When a four-pole rotor spins at 1500 rpm, its field coils try to bulge sideways into the gaps between the poles. One brace in each gap should stop them.

Look along the shaft, with one pole pointing up and the next to the side. The first coil's side face is 65.5 mm from the upright centre plane, the second's is 65.5 mm from the level one. Both faces reach out to 97 mm. The undersides of the pole tips lie at 98 mm and extend to 69 mm from their own pole's centre plane. The core is 210 mm long, and the brace goes in from the end.

Each coil side weighs about 1.1 kg with its centre 51 mm off the pole's plane, so it pushes with 1.1 x 157² x 0.051 = 1.4 kN. The place is hot, live with stray flux, and swept by cooling air. Yearly quantity: 1,200.

Two coil faces at right angles call for an angle section, with its corner towards the shaft and a leg along each coil. Each leg ends under a pole tip, so the thrust of the coils wedges the brace against the iron and it needs no fastener. At rest that thrust is gone, and the varnish that bonds the brace to the coils keeps it from sliding out.

Pultruded glass-fibre angle is sawn to the core's 210 mm. Metal here would carry eddy currents and could short a coil.

The legs are 32 mm long and end 0.5 mm short of the tips, so the brace slides in. They are 4 mm thick, of which 3 mm lies under the tip once that play is taken up. The pressure there is 1400 / (3 x 210) = 2.2 MPa.

Across the fibres the material is weaker, so I checked the leg's root: 1400 x 13 / (210 x 4² / 6) = 33 MPa. That is moderate for this section, but a spin test should confirm it when hot.

Between the legs the section stays open for air.

The model, in OpenSCAD:

```openscad
// Coil brace.

$fn = 96;

CORE_X = [305, 515];
BRACE = [32, 4];  // leg, wall

// Extrudes a YZ section along X.
module prism_x(start, end) {
    translate([start, 0, 0])
        rotate([90, 0, 90])
            linear_extrude(height = end - start)
                children();
}

// lies under two pole tips and holds their coils' sides at speed
// Its corner is at y = z = 0, which lies 65.5 from both poles' centre planes.
// x is measured along the whole generator set, where the core runs from 305 to 515.
module coil_brace() {
    leg = BRACE[0];
    wall = BRACE[1];
    prism_x(CORE_X[0], CORE_X[1])
        polygon([[0, 0], [leg, 0], [leg, wall], [wall, wall], [wall, leg], [0, leg]]);
}

coil_brace();
```
